Two keyholes on a handle's round head must stay hidden until one is wanted. Datum: the head's axis; heights are from the door's outer face.

- Head: flat at 32.4 out to radius 20, then falling at 9 degrees to radius 26.6. Round the middle it is sunk to 32, to radius 8.7.
- Round the head: the handle's arm and the rim of its fixed dish, no higher than 29.3.
- Keyholes: 17 across, 12 either side and 9.1 above the axis. The plug that takes the key is the middle 13.
- Pivot: an 8 mm stem under a 16 mm button head, whose underside is at 33.6.
- Track for a stop: outside radius 24.8, 212 degrees about the top, floor at 29.4.
- A sprung 3 mm ball, 21.5 above the axis, must hold the part closed and at each keyhole.
- Seal wire, 1 mm: comes out of the head 24.4 and 19.5 below the axis. It must tie this part.

Turned by gloved fingers, outdoors, knocked at -30 °C. It may stand 40 high. 20,000 a year.

I make this a thin turning disc with one window, injection moulded in dark grey glass-filled polyamide. The colour goes right through, so wear doesn't show.

The shell is 1.8 thick and follows the head's flat and cone 0.2 above it. It reaches radius 29.6 and tops out at 34.4. The hub sits under the button with 0.25 of play, so it turns freely.

Closed, the window faces down over blank metal. Turned 100 degrees either way, it bares one keyhole, but for the inner 1.6, which stays under the hub. The plug starts 8.56 from the axis and the hub ends at 8.2, so the key goes in freely. A lug 12 degrees wide in the 212 degree track gives just those 100 degrees each way, and three dimples for the ball hold the places.

A tongue in the window carries a 2.5 mm eye over the outer wire hole; the inner hole opens in the window itself. Sixty shallow notches round the rim give grip. One dot and two dots tell the keys apart. Window, notches and lug are open along the mould's pull, so it needs no slides.

The part in CadQuery (millimetres):

```python
"""Cover."""

import math
import cadquery as cq

HEAD_FLAT_R = 20
HEAD_SLOPE = 9
REBATE_R = 24.8
SEAL_HOLES, SEAL_D = (19.5, 24.4), 2.5
DETENT_R = 21.5
BALL = 3
BALL_Z = 31.7
DIMPLE_R = 2.5
HUB_Z = 32
COVER_R, COVER_RIM_R, COVER_Z, COVER_RIM_Z, COVER_TOP, COVER_T, COVER_TURN = 29.6, 28, 29.6, 33.1, 34.4, 1.8, 100
SKIRT_R, LUG_ANGLE = 26.8, 12
WINDOW_R, WINDOW_ARC_R, WINDOW_ARC_Y, WINDOW_CORNER, WINDOW_BEVEL = 26, 23.5, -26.3, 3, 0.9
EYE_R, EYE = 21, [(6.5, -6), (2.5, 0)]
NOTCHES, NOTCH, NOTCH_DEEP = 60, [(0.55, -2.9), (1.1, 0.5)], 0.5
DOTS, DOT_R, DOT_D, DOT_DEEP = (38.3, 51.7, 135), 23.7, 4.5, 0.4
BUTTON_D = 16
BUTTON_Z = 33.6
BUTTON_STEM = 8
COVER_PLAY = 0.25


def sector(middle, angle, radius=40):
    """A fan about the origin, as points."""
    turns = [math.radians(middle + angle * k / 4) for k in range(-2, 3)]
    return [(0, 0), *((radius * math.cos(a), radius * math.sin(a)) for a in turns)]


def both_sides(half):
    """A closed outline from its right half."""
    return [*half, *((-x, y) for x, y in reversed(half)), half[0]]


def cone_z(radius, flat):
    """Height of the cone that falls away outside the flat of the lever's head and of the cover."""
    return flat - (radius - HEAD_FLAT_R) * math.tan(math.radians(HEAD_SLOPE))


def around(tool, angles):
    """Copies of a tool, turned about z."""
    return cq.Compound.makeCompound([tool.rotate((0, 0, 0), (0, 0, 1), a).val() for a in angles])


def on_window_rim(edge):
    """Whether an edge is the window's upper edge on the sloping part of the cover."""
    middle = edge.positionAt(0.5)
    radius = math.hypot(middle.x, middle.y)
    return middle.y < -1 and HEAD_FLAT_R + 0.1 < radius < SKIRT_R and abs(middle.z - cone_z(radius, COVER_TOP)) < 0.1


under = COVER_TOP - COVER_T
rim_lean = math.atan2(COVER_R - COVER_RIM_R, COVER_RIM_Z - COVER_Z - 0.6)
hub, seat = BUTTON_STEM / 2 + 0.2, BUTTON_D / 2 + 0.2
cover = (
    cq.Workplane("XZ")
    .polyline([
        (hub, HUB_Z), (seat - 0.1, HUB_Z), (seat + 0.2, under), (HEAD_FLAT_R, under),
        (SKIRT_R - 0.1, cone_z(SKIRT_R - 0.1, under)), (SKIRT_R, COVER_Z), (COVER_R, COVER_Z),
        (COVER_R - 0.05, COVER_Z + 0.6), (COVER_RIM_R, COVER_RIM_Z), (HEAD_FLAT_R, COVER_TOP),
        (seat, COVER_TOP), (seat, BUTTON_Z - COVER_PLAY), (hub, BUTTON_Z - COVER_PLAY),
    ])
    .close()
    .revolve(360, (0, 0, 0), (0, 1, 0))
)
cover = cover.edges("%CIRCLE").filter(lambda edge: abs(edge.radius() - SKIRT_R + 0.1) < 0.01).fillet(0.45)

# Window, with the eye for a seal wire
window = (
    cq.Sketch()
    .circle(WINDOW_R)
    .push([(0, WINDOW_ARC_Y)])
    .circle(WINDOW_ARC_R, mode="i")
    .reset()
    .vertices()
    .fillet(WINDOW_CORNER)
    .reset()
    .push([(0, -EYE_R)])
    .polygon(both_sides(EYE), mode="s")
    .reset()
    .vertices(cq.selectors.BoxSelector((-5, -EYE_R - 0.1, -1), (5, -EYE_R + 0.1, 1)))
    .fillet(WINDOW_CORNER)
    .reset()
    .circle(seat, mode="s")
)
cover = cover.cut(cq.Workplane(origin=(0, 0, COVER_Z)).placeSketch(window).extrude(COVER_TOP - COVER_Z))
cover = cover.edges().filter(on_window_rim).chamfer(WINDOW_BEVEL)
cover = cover.cut(
    cq.Workplane(origin=(0, -SEAL_HOLES[1], COVER_Z)).circle(SEAL_D / 2).extrude(COVER_TOP - COVER_Z)
)

# Grip notches round the rim; one dot for the first key, two for the second
rim_plane = cq.Plane(
    origin=(0, -COVER_RIM_R, COVER_RIM_Z), xDir=(1, 0, 0), normal=(0, -math.cos(rim_lean), math.sin(rim_lean))
)
notch = (
    cq.Workplane(rim_plane)
    .workplane(offset=-NOTCH_DEEP)
    .placeSketch(cq.Sketch().polygon(both_sides(NOTCH)).vertices("<Y").fillet(0.5))
    .extrude(2 * NOTCH_DEEP)
)
cover = cover.cut(around(notch, [360 * k / NOTCHES for k in range(NOTCHES)]))
slope = math.radians(HEAD_SLOPE)
dot = cq.Workplane(obj=cq.Solid.makeCone(
    DOT_D / 2 - 0.1, DOT_D / 2 + 0.15, 1,
    cq.Vector(DOT_R, 0, cone_z(DOT_R, COVER_TOP) - DOT_DEEP),
    cq.Vector(math.sin(slope), 0, math.cos(slope)),
))
cover = cover.cut(around(dot, DOTS))

# Stop lug and three detent dimples
fan = cq.Workplane(origin=(0, 0, COVER_Z)).polyline(sector(90, LUG_ANGLE)).close().extrude(under - COVER_Z)
lug = (
    cq.Workplane(origin=(0, 0, COVER_Z))
    .circle(SKIRT_R + 0.2)
    .circle(REBATE_R + 0.3)
    .extrude(under - COVER_Z)
    .intersect(fan)
)
cover = cover.union(lug)
dimple = cq.Workplane("XZ", origin=(0, DETENT_R, BALL_Z + BALL / 2 - DIMPLE_R)).sphere(DIMPLE_R)
cover = cover.cut(around(dimple, (-COVER_TURN, 0, COVER_TURN)))

result = cover
```
